This plate carries two electronic units at the front of a tray in an underwater vehicle's dry hull. Datum: the line between the two forward rail screws, and the centre line; x runs aft, y to starboard, in mm.

- Rails: two bars, 12.7 wide, with level tops and their middles at y = ±74.5. M4 threads at x = 0 and 130.
- Radio modem, 20 g: four M3 standoffs at x = 22 and 74, y = 24 and 56, with 6 mm studs.
- Attitude unit, 50 g: M3 screws at x = 0 and 56, y = −30. It must sit flat, and it contains a compass.
- A switch lead must pass down through the plate near x = 108.
- Discs bound the space at x = −17 and 147.
- Units are fitted from above, with no access below for nuts. Two a year.

Everything mounts on one level, so a flat laser-cut plate is enough, with no bends. Aluminium 5052 is non-magnetic, which the compass needs.

The load is only 70 g, so threads set the thickness, not strength. In 3.04 mm sheet an M3 hole has six turns, enough for standoffs and light units without nuts below. The six M3 holes are tapped right through, and the studs may stand out underneath.

The plate is 154 × 161 mm. It reaches across both rails almost to their outer edges, and leaves about 5 mm to the disc at each end. Its corners are rounded to 4 mm. Four 4.5 mm holes, 12 mm from the ends, take the rail screws.

Behind the units, a slot 80 mm across and 22 mm wide, centred at x = 108, lets the switch lead go down.

The model, in OpenSCAD:

```openscad
// Forward deck. x is counted from the vehicle's nose: the two forward rail screws, the brief's datum, lie at x = 542.
// z = 0 is the underside, on the rails.

$fn = 96;

RAIL_Y = 74.5;
DECK_T = 3.04;
DECK_W = 161;
DECK_CORNER = 4;
DECK_INSET = 12;
FORE_DECK = [530, 684];
DECK_SLOT_X = 650;
DECK_SLOT = [80, 22];
BOARD_INSET = 4;
MODEM = [590, 40, 60, 40];   // x, y, length, width
ATTITUDE = [570, -30, 46];   // x, y, length
UNIT_EAR = 5;
TAP = 3;                     // M3, threaded through
CLEARANCE = 4.5;             // M4

function corners(length, width) =
    [for (i = [-1, 1], j = [-1, 1]) [i * length / 2, j * width / 2]];

deck_screws = [FORE_DECK[0] + DECK_INSET, FORE_DECK[1] - DECK_INSET];

STANDOFFS = [for (p = corners(MODEM[2] - 2 * BOARD_INSET, MODEM[3] - 2 * BOARD_INSET))
    [MODEM[0], MODEM[1]] + p];
UNIT_SCREWS = [for (side = [-1, 1])
    [ATTITUDE[0] + side * (ATTITUDE[2] / 2 + UNIT_EAR), ATTITUDE[1]]];

module slot(length, width) {
    hull()
        for (side = [-1, 1])
            translate([0, side * (length - width) / 2])
                circle(d = width);
}

// x is the vehicle's.
module deck_outline() {
    difference() {
        translate([(FORE_DECK[0] + FORE_DECK[1]) / 2, 0])
            offset(r = DECK_CORNER)
                square([FORE_DECK[1] - FORE_DECK[0] - 2 * DECK_CORNER,
                        DECK_W - 2 * DECK_CORNER], center = true);
        for (x = deck_screws, side = [-1, 1])
            translate([x, side * RAIL_Y])
                circle(d = CLEARANCE);
        translate([DECK_SLOT_X, 0])
            slot(DECK_SLOT[0], DECK_SLOT[1]);
    }
}

module deck_holes() {
    for (p = concat(STANDOFFS, UNIT_SCREWS))
        translate(p)
            circle(d = TAP);
}

linear_extrude(height = DECK_T)
    difference() {
        deck_outline();
        deck_holes();
    }
```
